This is an intermediate reduction gear for a hobby servo; 500,000 are wanted each year. It spins freely at up to 1,200 rpm on a greased 1.2 mm steel shaft, above a boss of 2.6 mm diameter whose face is Z = 0.

It is driven by a pinion of 9 teeth, module 0.25, 20°, shift +0.7, root radius 0.90, at 6.0 mm centres, Z −0.3 to 1.5. It drives a wheel of 23 teeth, module 0.4, 22.5°, shift −0.35, root radius 4.02 and tip 4.86, also at 6.0 mm, Z 1.5 to 2.9. That wheel is lowered into mesh from above.

A wheel below ends at Z −0.3, and the output's hub begins at Z 3.4. The housing leaves a radius of 5.16 mm. With the servo stalled, 3.7 N comes in at the teeth and 11 N goes out.

At 6.0 mm centres the driving pinion calls for 12 / 0.25 − 9 = 39 teeth, and the driven wheel for 12 / 0.4 − 23 = 7. I mould wheel and pinion together, so no joint has to carry 18 mN m.

The pinion's seven teeth take 11 N over a 1.4 mm face, with only 0.44 mm of rim between their roots and the 1.24 bore. That calls for glass-filled PA6.

The wheel is 1.2 mm thick and sits 0.3 mm clear of the wheels above and below. Its tip radius of 5.04 leaves 0.12 mm to the housing and 0.06 mm to the driving pinion's root. The pinion ends at Z 3.2, which leaves 0.2 mm of end play under the hub, and its top is chamfered to guide the next wheel into mesh. Three sunk gates in the underside keep their marks off the boss.

The part in build123d (millimetres):

```python
"""Second gear, built at its height in the servo: the boss's face, Z = 0 in the brief, is Z = 16.2 here."""

from math import acos, cos, hypot, pi, radians, sin, tan
from build123d import *

UPPER_SEAM = 15.4
LEAD_IN = 0.2
BORE_PLAY = 0.04  # of running fits, on the diameter
WELL_Z = UPPER_SEAM - 0.35  # the housing's floor under the first wheel, the one below this gear
MESHES = ((0.2, 9, 49), (0.25, 9, 39), (0.4, 7, 23), (0.4, 7, 23))
WHEEL_FACES = (0.7, 1.2, 1.4, 3.6)
PRESSURE_ANGLE = (20, 20, 22.5, 22.5)
SHIFT = (0.7, 0.7, 0.35, 0.35)  # in modules, plus on pinions and minus on wheels
PINION_ADDENDUM = (0.75, 0.75, 0.9, 0.9)  # in modules
WHEEL_ADDENDUM = (1.35, 1.35, 1, 1)  # in modules
ROOT_GAP = (0.45, 0.25, 0.2, 0.2)  # in modules
BACKLASH = (0.055, 0.04, 0.04, 0.04)
TOOTH_CHAMFER = 0.2  # on the ends that slide into mesh
TIER_GAP = 0.3  # between one wheel and the next above
GATE_RING_R, GATE_DIMPLE_D = 1.9, 0.9  # the three gates of a compound gear lie sunk in its underside
THRUST_PAD_H = 0.15
WHEEL_Z = [WELL_Z + THRUST_PAD_H + TIER_GAP * k + sum(WHEEL_FACES[:k]) for k in range(4)]
WHEEL_TOP = [z + face for z, face in zip(WHEEL_Z, WHEEL_FACES)]
PINION_R = [module * (teeth / 2 + PINION_ADDENDUM[k] + SHIFT[k]) for k, (module, teeth, _) in enumerate(MESHES)]
POT_SHAFT = 1.2


def level(z):
    return Plane.XY.offset(z)


def polar(radius, angle):
    return radius * cos(angle), radius * sin(angle)


def flank_foot(base_r, root_r, half_gap):
    """The radius at which a full round root runs tangent into the involute; half_gap is the angle at the base circle."""
    if root_r < base_r * (1 - sin(half_gap)) / cos(half_gap):
        return base_r
    angle = 0.6  # pressure angle at the round's centre, by Newton's method
    for _ in range(8):
        angle -= (1 / cos(angle) - tan(angle) + angle - half_gap - root_r / base_r) * (1 + 1 / sin(angle))
    return base_r * hypot(1, angle - half_gap)


def involute_teeth(mesh, teeth, shift, addendum, dedendum, first):
    """Outline of a spur gear of that mesh, with round roots and one tooth pointing at the angle first."""
    module = MESHES[mesh][0]
    alpha, pitch_r, step = radians(PRESSURE_ANGLE[mesh]), module * teeth / 2, 2 * pi / teeth
    base_r = pitch_r * cos(alpha)
    tip_r, root_r = pitch_r + module * (shift + addendum), pitch_r + module * (shift - dedendum)
    half_at_base = (pi / 2 + 2 * shift * tan(alpha) - BACKLASH[mesh] / 2 / module) / teeth + tan(alpha) - alpha
    foot_r = flank_foot(base_r, root_r, step / 2 - half_at_base)
    radii = [foot_r + (tip_r - foot_r) * (k / 4) ** 1.5 for k in range(5)]
    flank = [(r, half_at_base - tan(acos(base_r / r)) + acos(base_r / r)) for r in radii]
    with BuildSketch() as outline:
        with BuildLine():
            for k in range(teeth):
                middle = radians(first) + k * step
                rising = Spline(*[polar(r, middle - half) for r, half in flank])
                falling = Spline(*[polar(r, middle + half) for r, half in reversed(flank)])
                ThreePointArc(rising @ 1, polar(tip_r, middle), falling @ 0)
                ThreePointArc(falling @ 1, polar(root_r, middle + step / 2), polar(foot_r, middle + step - flank[0][1]))
        make_face()
    return outline.sketch


def pinion_plan(mesh):
    """The pinion of a mesh, with a tooth toward its wheel."""
    teeth, dedendum = MESHES[mesh][1], WHEEL_ADDENDUM[mesh] + ROOT_GAP[mesh]
    return involute_teeth(mesh, teeth, SHIFT[mesh], PINION_ADDENDUM[mesh], dedendum, -90 if mesh == 2 else 90)


def wheel_plan(mesh):
    """The wheel of a mesh, with a gap toward its pinion."""
    teeth, dedendum = MESHES[mesh][2], PINION_ADDENDUM[mesh] + ROOT_GAP[mesh]
    return involute_teeth(mesh, teeth, -SHIFT[mesh], WHEEL_ADDENDUM[mesh], dedendum, (90 if mesh == 2 else -90) + 180 / teeth)


def toothed(plan, tip_r, start, end, size=TOOTH_CHAMFER):
    """Teeth from the height start to the height end, where they are chamfered."""
    length, way = abs(end - start), (0, 0, end - start)
    with BuildPart() as teeth:
        extrude(level(start) * plan, length, dir=way)
        add(Solid.make_cone(tip_r - size + length, tip_r - size, length, Plane((0, 0, start), z_dir=way)), mode=Mode.INTERSECT)
    return teeth.part


def lead_in(x, y, z, diameter, opens, size=LEAD_IN):
    """The cone that chamfers a hole's mouth at height z; opens is 1 for a mouth that faces up, -1 for down."""
    return Solid.make_cone(diameter / 2 + size, diameter / 2, size, Plane((x, y, z), z_dir=(0, 0, -opens)))


def gate_places():
    return [polar(GATE_RING_R, radians(angle)) for angle in (30, 150, 270)]


mesh = 1
shaft = POT_SHAFT
top = WHEEL_Z[3]

with BuildPart() as gear:
    extrude(level(WHEEL_Z[mesh]) * wheel_plan(mesh), WHEEL_FACES[mesh])
    add(toothed(pinion_plan(mesh + 1), PINION_R[mesh + 1], WHEEL_TOP[mesh], top))
    with Locations((0, 0, top)):
        Hole((shaft + BORE_PLAY) / 2)
    add(lead_in(0, 0, WHEEL_Z[mesh], shaft + BORE_PLAY, -1, LEAD_IN / 2), mode=Mode.SUBTRACT)
    for x, y in gate_places():
        add(lead_in(x, y, WHEEL_Z[mesh], GATE_DIMPLE_D - LEAD_IN, -1, LEAD_IN / 2), mode=Mode.SUBTRACT)

result = gear.part
```
